The front caster of a low robot is taller than the space under its frame, so it has to be held above the frame and reach down through it. Design the piece that holds it.

Datum: the caster's swivel axis and the top face of the 5 mm steel frame; y is fore and aft.

- Frame: a hole 57 across on the axis, M4 threads at y ±38.
- Caster: top plate 40 wide, 38 long and 2 thick, with four M3 clearance holes at ±15, ±15. Its upper face must lie at z 12. It is screwed on from below.
- Above: a circuit board; keep under z 17.
- To the sides: posts at x ±34.

In normal use the caster carries about 30 N. If someone treads on the robot's nose, it sees some 740 N, pushing up. We need 3,000 a year, for dry rooms.

A hat-shaped strip of 2 mm steel bridges the hole: two feet on the frame, two uprights, and a top whose underside lies at z 12. Laser cutting and four square bends make it without tooling of its own, and zinc plating protects it.

It is 40 wide and clears the posts. The uprights stand 48 apart inside, so the 38 long caster plate fits between them with room for the bends. Four clinch nuts in the top take the caster's screws from below, where no hand could hold a loose nut. With them the piece ends at z 15.5. They also set the strip's width: an M3 clinch nut needs about 4.8 mm from its centre to the edge, or the edge bulges and the nut may turn under the screw. A strip 38 wide would leave only 4 mm; 40 leaves 5.

The floor pushes the caster up, so the two M4 screws hold the feet down. Under a foot each takes 370 N. From screw head to upright is 8.2 mm, which gives about 114 MPa in the foot. If the feet slip inward, the top also bends, by 370 × 19 = 7 N m, and soft DC01 would yield. So this case must be tested. At 30 N it is nothing.

The model, in build123d:

```python
"""Caster bridge. Here z counts from the ground, so the frame's top face lies at z 30."""

from math import radians, tan
from build123d import *

FLOOR_Z = 30
SHEET, BEND_R = 2, 2
CASTER_Z = 42
CASTER_SCREW = 15
BRIDGE_HALF, BRIDGE_W, BRIDGE_SCREWS = 25, 40, [(0, 38), (0, -38)]  # the width leaves 5 from the clinch nuts' centres to the edge; they need 4.8
M4_CLEAR = 4.5
CLINCH_D = 4.2  # for an M3 self-clinching nut
CUT = Mode.SUBTRACT


def slope(angle):
    return tan(radians(angle))


def peg(at, d, z0, z1, draft=0.0):
    """A round boss or hole that is d across at z0 and narrows by its draft toward z1."""
    plane, high = Plane((*at, z0), x_dir=(1, 0, 0), z_dir=(0, 0, z1 - z0)), abs(z1 - z0)
    return Solid.make_cone(d / 2, d / 2 - high * slope(draft), high, plane) if draft else Solid.make_cylinder(d / 2, high, plane)


def strip(line, width, t=SHEET, r=BEND_R):
    """Sheet folded along a middle line of (y, z) with square bends, centred on x."""
    points = [Vector(0, y, z) for y, z in line]
    ways = [(b - a).normalized() for a, b in zip(points, points[1:])]
    ups = [Vector(1, 0, 0).cross(w) for w in ways]
    out = [ups[0], *(a + b for a, b in zip(ups, ups[1:])), ups[-1]]
    left = [ups[k].dot(ways[k + 1]) > 0 for k in range(len(ways) - 1)]
    section = Face(Wire.make_polygon([p + o * (t / 2) for p, o in zip(points, out)] + [p - o * (t / 2) for p, o in zip(points, out)][::-1]))
    for radius, hand in ((r, 1), (r + t, -1)):
        corners = [p + o * (hand * (t if turn else -t) / 2) for p, o, turn in zip(points[1:], out[1:], left)]
        section = section.fillet_2d(radius, [v for v in section.vertices() if any((Vector(v) - c).length < 0.01 for c in corners)])
    return Solid.extrude(Pos(-width / 2, 0, 0) * section, (width, 0, 0))


def foot_holes(places, d, z=FLOOR_Z):
    return [peg(at, d, z - 1, z + SHEET + 1) for at in places]


FOOT, HALF_SHEET = FLOOR_Z + SHEET / 2, SHEET / 2
CASTER_HOLES = [(s * CASTER_SCREW, t * CASTER_SCREW) for s in (1, -1) for t in (1, -1)]
BRIDGE_LINE = [(-46, FOOT), (-BRIDGE_HALF, FOOT), (-BRIDGE_HALF, CASTER_Z + HALF_SHEET), (BRIDGE_HALF, CASTER_Z + HALF_SHEET), (BRIDGE_HALF, FOOT), (46, FOOT)]

with BuildPart() as bridge:
    add(strip(BRIDGE_LINE, BRIDGE_W))
    add(foot_holes(BRIDGE_SCREWS, M4_CLEAR) + foot_holes(CASTER_HOLES, CLINCH_D, CASTER_Z), mode=CUT)

result = bridge.part
```
